After a drone has landed, its parachute must be let go, so a swinging catch has to hold the riser's steel ring (3 mm wire, 15 mm inside) against 370 N as the canopy opens and free it later under 65 N; 200 are needed a year. From the catch's 3 mm pivot pin, the ring pulls forward along a line 3 mm to the left; its rear wire lies in an upright slot, 4.4 mm wide, whose floor is 10.5 mm ahead, and the catch moves in a level slot 3.3 mm high. A servo's axis stands 13 mm ahead and 31 mm to the left; its 4 mm crank pin, on a 9 mm radius, points straight back when locked and turns 120° by way of the left.

The catch works in one plane inside a 3.3 mm slot, so it is a flat plate: 3 mm stainless steel, cut by laser and tumbled smooth for the ring.

The jaw's face stands 15 mm from the pivot, just ahead of the ring's wire. The shank beside it is 6.5 mm deep. The pull passes 5.75 mm from its middle, so it sees 370 x 5.75 / 21 = 101 MPa of bending and 19 MPa of tension, against a yield of about 210.

The pull also tries to open the catch, with 370 x 3 / 31 = 36 N at the crank pin. This acts along the crank, so the servo needn't hold it.

The tail is 10 mm wide, with a slot of 4.2 mm for the pin. The slot is long enough for the pin's travel of 11.4 mm along it. Turning the crank by 120° swings the catch 19°, which takes the jaw just clear of the ring's slot.

CAD program (build123d, mm):

```python
"""Release hook. Its jaw stands through the ring; the crank's pin runs in the slot of its tail."""

import math
from build123d import *

FIT = 0.2  # play of the pivot pin in its hole and of the crank's pin in its slot
REAR_X = 156
ARM_Z = 13.7
CRANK_R = 9
RELEASE_OFF = 12
RELEASE_X = REAR_X - RELEASE_OFF
RELEASE_Y = 28
RELEASE_Z = -27
PIN_D = 4
HOOK_AT = (131, -3)
HOOK_T = 3
HOOK_PIN = 3
HOOK_HUB, HOOK_REACH, HOOK_NOSE, HOOK_TAIL = 6, 15, 19.5, 10  # radius of the hub, the jaw's two faces from the pivot, width of the tail
FORK_SLOT = 4.4
FORK_PLAY = 0.3
RELEASE_SERVO = Plane((RELEASE_X, RELEASE_Y, RELEASE_Z + ARM_Z), (0, -1, 0), (0, 0, -1))
RELEASE_ARM = Plane(RELEASE_SERVO.origin, (-1, 0, 0), (0, 0, -1))
CRANK = Plane(RELEASE_ARM.from_local_coords((CRANK_R, 0, ARM_Z)), (-1, 0, 0), (0, 0, -1))

shank, tip = (s * (FORK_SLOT / 2 + FORK_PLAY) - HOOK_AT[1] for s in (-1, 1))
x, near = CRANK.origin.X - HOOK_AT[0], CRANK.origin.Y - HOOK_AT[1]
far = math.dist(HOOK_AT, (RELEASE_X, RELEASE_Y)) + CRANK_R
with BuildPart() as hook:
    with BuildSketch() as outline:
        Polygon((0, -HOOK_HUB), (HOOK_NOSE + 1, -HOOK_HUB), (HOOK_NOSE + 1, tip), (HOOK_REACH, tip), (HOOK_REACH, shank), (0, shank), align=None)
        Circle(HOOK_NOSE, mode=Mode.INTERSECT)
        fillet(outline.vertices().filter_by(lambda v: v.X > HOOK_HUB), 0.6)
        Circle(HOOK_HUB)
        Polygon((1 - HOOK_HUB / 2, 0), (HOOK_HUB - 1, 0), (x + HOOK_TAIL / 2, near), (x - HOOK_TAIL / 2, near), align=None)
        with Locations((x, (near + far) / 2)):
            SlotCenterToCenter(far - near, HOOK_TAIL, rotation=90)
            SlotCenterToCenter(far - near + 1, PIN_D + FIT, rotation=90, mode=Mode.SUBTRACT)
        Circle((HOOK_PIN + FIT) / 2, mode=Mode.SUBTRACT)
    extrude(amount=HOOK_T)

result = hook.part
```
